Please design the outboard half of the left tail fin on our drone, including the fairing that ends the boom. It meets the inboard half on the fin's middle plane, y = 0. From the nose and the floor, the shared outline runs from x = 2027 to 2285 at z = 412, 2072 to 2303 at z = 525 and 2147 to 2339 at z = 660; foot at z = 289, tip at 722.

A 6 mm core stands on the middle plane; ahead of the rudder it ends at x = 2245. The boom ends at x = 2000, 42 mm wide and from z = 379 to 441. The rudder turns about x = 2254 from z = 305 to 554, with a nose radius of 5 to 8 mm. An M4 lock screw with a 7 mm head must be reached from below and outboard, 30 degrees off straight down; its line crosses the middle plane at x = 2032, z = 417. Side load is 70 N over the fin. It lives in full sun. 100 a year.

This is a light, doubly curved cover, so I form it from ASA sheet, which stands sunlight, and paint it white. The wall is 0.9 mm.

Parting on the middle plane leaves an open shell about 21 mm deep and 430 mm tall. No side is undercut, so it releases, and the sheet stretches little. Fin and boom fairing are one forming, which avoids a seam at their junction.

The router then cuts three things. The front edge starts at x = 2000.5, a 0.5 mm gap to the boom. The rudder's bay is 250.6 mm high, 0.8 mm clear at each end, and its edge stops about 4 mm ahead of the hinge so the round nose can turn under the skin. An 8 mm hole lets the lock screw's 7 mm head through.

Between the core's edges the skin spans freely. 70 N over about 0.09 m² is under 800 Pa, but flutter of the flat area needs a test.

On its own, the skin's edge along the rudder's bay would hang free for 250 mm, as the core's face lies about 2 to 5 mm inside it. If only the last 40 mm bent, 800 Pa would move the edge 0.0008 × 40⁴ / (8 × 2000 × 0.9³ / 12) = 2.1 mm, and the rudder's nose is only 1 to 2 mm away, so the rudder could jam. So a strip of ASA, 10 mm wide and tapered to fill that gap, runs along the core's rear edge from z = 305 to 550. It is milled from plate, glued into the shell after forming, and glued to the core at assembly; it adds about 10 g. Only 5 mm of skin stands out behind it, which the same load moves less than 0.001 mm. The inboard half has the same edge, so I ask its designer for the same strip.

The part in FreeCAD (millimetres):

```python
"""Left fin outer shell."""

import math
import FreeCAD as App
import Part
from FreeCAD import Vector

RIM = 0.08
SEAM = 0.5  # gap round a hatch or cover
SKIN = 0.9
EDGE = 1.2
END_GAP, NOSE_GAP = 0.8, 0.6  # beside and before a control surface
BOOM_ROWS = [(464, 0, 331, 331, 2.2, 2.2), (490, 19, 320, 360, 2.3, 2.3), (560, 30, 319, 386, 2.4, 2.4), (700, 28, 334, 406, 2.4, 2.4),
             (900, 25, 355, 420, 2.4, 2.4), (1100, 25, 361, 426, 2.4, 2.4), (1300, 25, 356, 429, 2.4, 2.4), (1420, 25, 345, 431, 2.4, 2.3),
             (1500, 25, 342, 433, 2.4, 2.2), (1600, 24, 352, 435, 2.4, 2.3), (1720, 23, 367, 437, 2.4, 2.4), (1860, 22, 376, 439, 2.4, 2.4),
             (2000, 21, 379, 441, 2.4, 2.4), (2060, 19, 380, 440, 2.3, 2.3), (2110, 15, 385, 432, 2.2, 2.2), (2160, 7, 397, 417, 2, 2)]
FIN_JOINT_X = 2000
FIN_ROWS = [(289, 2195, 2324), (293, 2154, 2323), (316, 2103, 2315), (349, 2068, 2302), (380, 2037, 2292), (412, 2027, 2285), (445, 2034, 2285),
            (525, 2072, 2303), (598, 2110, 2321), (660, 2147, 2339), (700, 2193, 2350), (716, 2239, 2355), (722, 2296, 2357)]
FIN_THICK, FIN_ROUND = 0.115, 22  # of the chord; height over which its ends round off
RUDDER_X = 2254
RUDDER_FOOT = 305
RUDDER_TOP = 554
STRIP_XS, STRIP_FOOT, STRIP_ZS = (2235, 2245), 3.1, (305, 550)  # along the core's rear edge, a glue line off its face
TUBE_START = (528, 359)
TUBE_SLOPE = 2.2
TUBE_L = 1465
SPIGOT_COLLAR = 8
FIN_LOCK, FIN_LOCK_TURN = 32, 30  # along the spigot; from straight down


def steps(a, b, count):
    return [a + (b - a) * k / (count - 1) for k in range(count)]


def fair(xs, ys):
    """The curve that a batten takes through the points, as a function."""
    gaps = [b - a for a, b in zip(xs, xs[1:])]
    rates = [(b - a) / h for a, b, h in zip(ys, ys[1:], gaps)]
    lean, load = [0.0], [0.0]
    for k in range(1, len(gaps)):
        pivot = 2 * (gaps[k - 1] + gaps[k]) - gaps[k - 1] * lean[-1]
        load.append((6 * (rates[k] - rates[k - 1]) - gaps[k - 1] * load[-1]) / pivot)
        lean.append(gaps[k] / pivot)
    bend = [0.0] * len(xs)
    for k in range(len(gaps) - 1, 0, -1):
        bend[k] = load[k] - lean[k] * bend[k + 1]

    def value(x):
        k = min(max(sum(a <= x for a in xs) - 1, 0), len(gaps) - 1)
        t = (x - xs[k]) / gaps[k]
        return ys[k] * (1 - t) + ys[k + 1] * t + gaps[k] ** 2 / 6 * (((1 - t) ** 3 - 1 + t) * bend[k] + (t ** 3 - t) * bend[k + 1])
    return value


def faired(rows, pace):
    """All columns of a table as one smooth function of the first."""
    columns = [fair([pace(r[0]) for r in rows], [r[k] for r in rows]) for k in range(1, len(rows[0]))]
    return lambda v: [column(pace(v)) for column in columns]


def loop(points, skirt):
    """A closed outline: a spline through the points, and straight lines round the skirt."""
    curve = Part.BSplineCurve()
    curve.interpolate(Points=points, Parameters=[float(k) for k in range(len(points))])
    first, last = points[0], points[-1]
    lines = Part.makePolygon([last, Vector(last.x, -skirt, last.z), Vector(first.x, -skirt, first.z), first])
    return Part.Wire([curve.toShape()] + lines.Edges)


def block(xs, ys, zs):
    """A box between two values on each axis."""
    return Part.makeBox(xs[1] - xs[0], ys[1] - ys[0], zs[1] - zs[0], Vector(xs[0], ys[0], zs[0]))


def rod(d, start, end):
    """A cylinder from one point to another."""
    way = end - start
    return Part.makeCylinder(d / 2, way.Length, start, way)


def mirrored(part):
    return part.mirror(Vector(0, 0, 0), Vector(0, 1, 0))


def pod(rows):
    """A streamlined body, as point(station, angle from +y over the top, depth under the surface) -> (y, z)."""
    row = faired(rows, lambda x: math.sqrt(max(x - rows[0][0], 1e-6)))

    def outside(x, angle):
        half, belly, crown, above, below = row(x)
        mid = (belly + crown) / 2
        c, s = math.cos(math.radians(angle)), math.sin(math.radians(angle))
        n, high = (above, crown - mid) if s > 0 else (below, mid - belly)
        r = (abs(c) ** n + abs(s) ** n) ** (-1 / n)
        return half * c * r, mid + high * s * r

    def point(x, angle, depth=0):
        at = x
        for _ in range(4 if depth else 0):
            (y0, z0), (y1, z1) = outside(at, angle - 0.1), outside(at, angle + 0.1)
            run = math.hypot(y1 - y0, z1 - z0)
            ny, nz = (z1 - z0) / run, (y0 - y1) / run
            (y, z), (y2, z2) = outside(at, angle), outside(at + 0.02, angle)
            slope = ((y2 - y) * ny + (z2 - z) * nz) / 0.02
            inward = depth / math.hypot(1, slope)
            at = x - slope * inward
        return (y - ny * inward, z - nz * inward) if depth else outside(x, angle)
    return point


boom = pod(BOOM_ROWS)


def stations(tip, start, end, count):
    """Stations that lie closer together toward a pod's tip."""
    return [tip + u * u for u in steps(math.sqrt(start - tip), math.sqrt(end - tip), count)]


def shroud(radius):
    """How far before the hinge a skin ends, so that the round nose turns under it."""
    return math.sqrt(radius ** 2 - (radius - SKIN) ** 2) + NOSE_GAP


def boom_body(start, end, depth, skirt):
    """Half the boom between two stations, with a skirt that runs past the parting."""
    def section(x):
        return loop([Vector(x, *boom(x, a, depth)) for a in steps(-90, 90, 25)], skirt)
    xs = stations(BOOM_ROWS[0][0] + depth, start, end, 8 + int((end - start) / 45))
    return Part.makeLoft([section(x) for x in xs], True, False, False, 8)


FIN_MID, FIN_HALF = (FIN_ROWS[0][0] + FIN_ROWS[-1][0]) / 2, (FIN_ROWS[-1][0] - FIN_ROWS[0][0]) / 2


def fin_turn(z):
    return math.asin(max(min((z - FIN_MID) / FIN_HALF, 1), -1))


fin_row = faired(FIN_ROWS, fin_turn)


def fin_point(z, share, depth=0):
    """(x, y, z) on the fin's surface at a share of the chord: NACA four-digit thickness over a blunt edge."""
    lead, trail = fin_row(z)
    end = min((FIN_HALF - abs(z - FIN_MID)) / FIN_ROUND, 1)
    thick = 5 * FIN_THICK * (trail - lead) * math.sqrt(max(1 - (1 - end) ** 2, 0))
    naca = 0.2969 * share ** 0.5 - 0.126 * share - 0.3516 * share ** 2 + 0.2843 * share ** 3 - 0.1036 * share ** 4
    blunt = (EDGE - depth) * math.tanh(5 * share ** 0.5)
    return Vector(lead + depth + (trail - lead - 2 * depth) * share, thick * naca + blunt, FIN_MID + (z - FIN_MID) * (1 - 0.75 * depth / FIN_HALF))


def fin_half_width(x, z):
    lead, trail = fin_row(z)
    return fin_point(z, min(max((x - lead) / (trail - lead), 0), 1)).y


def fin_heights(count):
    return [FIN_MID + FIN_HALF * math.sin(t) for t in steps(-1.52, 1.52, count)]


def fin_body(depth, skirt):
    def section(z):
        return loop([fin_point(z, u * u, depth) for u in steps(0, 1, 19)], skirt)
    return Part.makeLoft([section(z) for z in fin_heights(41)], True, False, False, 8)


def fin_mould(depth, skirt, start):
    return fin_body(depth, skirt).fuse(boom_body(start, BOOM_ROWS[-1][0] - depth, depth, skirt + 0.5))


def fin_hollow():
    """The shell's inside, less the glued-in strip that carries the skin's edge on the core at the rudder's bay."""
    return fin_mould(SKIN, 3, FIN_JOINT_X - 2).cut(block(STRIP_XS, (STRIP_FOOT, 40), STRIP_ZS))


def rudder_radius(z):
    return fin_half_width(RUDDER_X, z) * 0.99


def rudder_bay():
    """The rudder's bay, which is routed out of a fin shell."""
    x = RUDDER_X - shroud(rudder_radius(RUDDER_TOP))
    bay = block((x, x + 120), (-60, 60), (RUDDER_FOOT - END_GAP, RUDDER_TOP + END_GAP))
    return bay.makeFillet(1.6, [e for e in bay.Edges if e.BoundBox.YLength > 100])


def fin_shell():
    shell = fin_mould(0, 2, FIN_JOINT_X + SEAM)
    shell = shell.cut(fin_hollow())
    shell = shell.cut(block((0, 3000), (-100, RIM), (0, 1000)))
    shell = shell.cut(rudder_bay())
    # for the lock screw
    return shell.cut(rod(8, *[fin_lock.multVec(Vector(0, 0, r)) for r in (36, 22)]))


TUBE = App.Placement(Vector(TUBE_START[0], 0, TUBE_START[1]), App.Rotation(Vector(0, 1, 0), 90 - TUBE_SLOPE))  # z runs aft along the boom's tube
SPIGOT_AT = TUBE * App.Placement(Vector(0, 0, TUBE_L + SPIGOT_COLLAR), App.Rotation())  # the face that the fin's socket meets

# On the spigot's axis; z points out along the lock screw.
fin_lock = SPIGOT_AT * App.Placement(Vector(0, 0, FIN_LOCK), App.Rotation(Vector(0, 0, 1), FIN_LOCK_TURN) * App.Rotation(Vector(0, 1, 0), 90))

result = mirrored(fin_shell())
Part.show(result)
```
